Beginners need something that keeps a small quadcopter's blade tips off walls, and that pulls off by hand before the arms fold. It slides inward along the arm into a groove under the motor pod; from the rotor's axis and the arm's underside, the groove has a radius of 9.1 mm and runs from height -1.8 to 1.1, with a 45 degree step on each side at x -2.9, y ±7.9 (x outward), and the pod is open from x 3.1 outward on both sides of a central rib 3.4 mm wide, out to y ±3.9. The rib ends round a screw, at x 10.5, and the groove ends at x -5.5. The blades sweep a radius of 53.4 mm about 19 mm up, a brush with a wall is taken as 1 N, and 800,000 are made a year.

To clip on, the piece has to spread and spring back, so it is moulded in PP. An open ring, 1.8 mm wide and 2.8 mm high, lies in the groove. A barb on each jaw drops behind the leaning step, drawn 0.25 mm too close so that it stays pressed. The 45 degree lean lets a pull free it again. Two pointed tines reach in beside the central rib and take the twist of a sideways knock.

Two struts run out below the blades, then curve up to a bow 24.5 mm high. At blade height they stand about 5 mm beyond the tips. A bow only 17 mm wide would shield the tips only from a wall that faces within about 38 degrees of the arm's line. The front arms stand 60 degrees off straight ahead, where the tips would reach a wall about 15 mm before such a guard does. So the bow follows the tips to 38 degrees on each side, with its faces 59 and 63 mm from the rotor's axis. Straight ahead its end then reaches 63 x cos 22°, or 58.4 mm, and leads the tips by about 5 mm there too.

At the ring the struts are 1.6 mm wide and 2.5 mm deep, so that the jaws can spread. A 1 N push inward at the top of the bow, 25 mm above them, puts 12.5 N mm in each, or 7.5 MPa. PP bears that, but at a modulus of 1400 MPa struts as slim as this all along, with their curve, would let the bow go about 5 mm inward and 7 mm up, which brings them into the blade tips. So from x 12 out to the bow they are 4 mm deep, with the added 1.5 mm on their upper side; the same push then leaves the tips about 2 mm. At an end of the bow, 1 N from a wall straight ahead also twists the struts: at 1.6 mm wide they would let that end go about 9 mm, more than its lead of 5 mm. So from x 12 they are 4 mm wide too, with the added 2.4 mm on their outer sides, which keeps it to about 3 mm. With the depth added above and the bow ended at 38 degrees, guards left on the front arms clear the rear blades and each other when these arms fold, though each other by only about 1 mm.

All this has a price: the guard weighs about 3 g, where slim struts and a narrow bow would make it 0.9 g, so four add about 8 g to what the rotors lift, and 4 mm of PP cools more slowly in the mould. The ends of the bow still need a trial with 1 N, and the jaws one by hand. A crash will still bend the struts. A thin tab, 5.2 mm wide, gives the fingers a hold.

The part in CadQuery (millimetres):

```python
"""Guard."""

import math
import cadquery as cq

DRAFT = math.tan(math.radians(1))
PIN_DRAFT = math.tan(math.radians(0.6))
PLAY = 0.15
COVER_T = 1.1
RIM_SCREW = 8.8
RIM_RIB = 3.4
GROOVE_R = 9.1
GROOVE_Z = -1.8
GROOVE_END = -5.5
BUSH_D = 4
GUARD_RING_R = 10.9
HOOK_X, HOOK_Y, HOOK_LEAN = -2.9, 7.9, 1  # a barb on each jaw drops behind a step of the groove, which leans 45 degrees so that a pull on the tab frees it
JAW_PRELOAD = 0.25  # by which each free jaw is closer than its seat
TINE_X = 3.4
TINE_Y = (1.8, 3.8)
TINE_PLAY = 0.1
STRUT_START, STRUT_STEP, STRUT_T = -3, 12, (2.5, 4)  # depth up to the step, where the jaws must spread, and beyond it, where a brush must not bend the struts into the blades
STRUT_OUTER, STRUT_INNER = [(-8, 11.3), (STRUT_STEP, 10.6), (14.4, 12.9), (71, 10.9)], [(-8, 9.7), (71, 6.9)]  # edges in plan: 1.6 apart, then 4
GUARD_BEND_X, GUARD_BEND_R, GUARD_SLOPE = 34.5, 28.5, 90
BOW_R, BOW_Z, BOW_SPREAD = (59, 63), (21.5, 24.5), 38  # it follows the blade tips by that many degrees to each side
TAB_END, TAB_W, TAB_T, TAB_ROOT = 16, 5.2, 1.1, 12.8


def outline(corners, z=0, inset=0):
    """A counterclockwise polygon at height z, moved inward by inset."""
    points = [cq.Vector(x, y, z) for x, y in corners]
    moved = []
    for k, point in enumerate(points):
        come = (point - points[k - 1]).normalized()
        go = (points[(k + 1) % len(points)] - point).normalized()
        a, b = cq.Vector(-come.y, come.x, 0), cq.Vector(-go.y, go.x, 0)
        moved.append(point + (a + b) * (inset / (1 + a.dot(b))))
    return cq.Wire.makePolygon(moved, close=True)


def along(origin, heading, x, y=0):
    """The point x ahead of origin and y to its left."""
    a = math.radians(heading)
    return origin[0] + x * math.cos(a) - y * math.sin(a), origin[1] + x * math.sin(a) + y * math.cos(a)


def hook_face(y):
    """The point at that y on the leaning step that a guard's barb drops behind."""
    return HOOK_X + HOOK_LEAN * (y - HOOK_Y), y


def strut_line(lift, start):
    """Side view of a strut's face, lift above its underside: start, the bend's three points, and a point beyond the bow."""
    radius, centre = GUARD_BEND_R - lift, (GUARD_BEND_X, GROOVE_Z + 0.05 + GUARD_BEND_R)
    bend = [along(centre, share * GUARD_SLOPE - 90, radius) for share in (0, 0.5, 1)]
    return [(start, bend[0][1]), *bend, along(bend[2], GUARD_SLOPE, 14)]


def guard_hoop(edge, top):
    """What lies between an edge of the struts and its mirror image, up to height top."""
    corners = [(x, -y) for x, y in edge] + [(x, y) for x, y in reversed(edge)]
    root = GROOVE_Z - 1
    return cq.Workplane(obj=cq.Solid.makeLoft([outline(corners, root), outline(corners, top, (top - root) * DRAFT)], True))


def guard_bow():
    """A band round the path of the blade tips; its faces lean outward by the draft."""
    (inner, outer), (low, high) = BOW_R, BOW_Z
    lean = (high - low) * PIN_DRAFT
    return (
        cq.Workplane("XZ")
        .polyline([(inner - lean, low), (outer - lean, low), (outer, high), (inner, high)])
        .close()
        .revolve(2 * BOW_SPREAD, (0, 0), (0, 1))
        .rotate((0, 0, 0), (0, 0, 1), -BOW_SPREAD)
    )


under, over = strut_line(0, STRUT_START), strut_line(STRUT_T[1], STRUT_STEP + STRUT_T[1] - STRUT_T[0])
step = under[0][1] + STRUT_T[0]
guard = (
    cq.Workplane("XZ")
    .moveTo(*under[0])
    .lineTo(*under[1])
    .threePointArc(under[2], under[3])
    .lineTo(*under[4])
    .lineTo(*over[4])
    .lineTo(*over[3])
    .threePointArc(over[2], over[1])
    .lineTo(*over[0])
    .lineTo(STRUT_STEP, step)
    .lineTo(STRUT_START, step)
    .close()
    .extrude(15, both=True)
    .intersect(guard_hoop(STRUT_OUTER, BOW_Z[1]))
    .cut(guard_hoop(STRUT_INNER, BOW_Z[1] + 1))
    .union(guard_bow())
)

foot, top = GROOVE_Z + 0.05, COVER_T - 0.05
height = top - foot
plan = cq.Workplane("XY", origin=(0, 0, foot))
tab = (
    cq.Workplane("XY", origin=(GROOVE_R, 0, top - TAB_T))
    .box(TAB_END - GROOVE_R, TAB_W, TAB_T, centered=(False, True, False))
    .edges("|Z and >X")
    .fillet(0.8)
)
tab_root = cq.Workplane("XY", origin=(GROOVE_R, 0, foot)).box(TAB_ROOT - GROOVE_R, TAB_W, height, centered=(False, True, False))
mouth = cq.Workplane("XY", origin=(-15, 0, foot)).box(15 + GROOVE_END, 30, height, centered=(False, True, False))
guard = (
    guard.union(plan.circle(GUARD_RING_R).extrude(height))
    .union(tab)
    .union(tab_root)
    .cut(plan.circle(GROOVE_R).extrude(height))
    .cut(mouth)
)

# the jaws' ends ride up the round pod, which spreads them; the tines are pointed
grip, (inner, outer) = HOOK_Y - JAW_PRELOAD, TINE_Y
barb = [
    *[(hook_face(y + JAW_PRELOAD)[0] - PLAY, y) for y in (grip, GROOVE_R + 0.2)],
    (GROOVE_END, GROOVE_R + 0.2),
    (GROOVE_END, HOOK_Y + 0.9),
    (GROOVE_END + 1.5, grip),
]
tine = [
    (TINE_X, inner + 0.35),
    (TINE_X + 0.8, inner),
    (GROOVE_R + 0.4, inner),
    (GROOVE_R + 0.4, outer),
    (TINE_X + 1.4, outer),
    (TINE_X, outer - 0.65),
]
for corners in (barb, tine):
    finger = plan.polyline(corners).close().extrude(height)
    guard = guard.union(finger).union(finger.mirror("XZ"))

# the rib between a guard's tines, about the rotor's axis; it ends round the rim screw
half = RIM_RIB / 2 + TINE_PLAY
rim_rib = (
    plan.moveTo(BUSH_D / 2, -half)
    .lineTo(RIM_SCREW, -half)
    .threePointArc((RIM_SCREW + half, 0), (RIM_SCREW, half))
    .lineTo(BUSH_D / 2, half)
    .close()
    .extrude(height)
)
guard = guard.cut(rim_rib)

result = guard
```
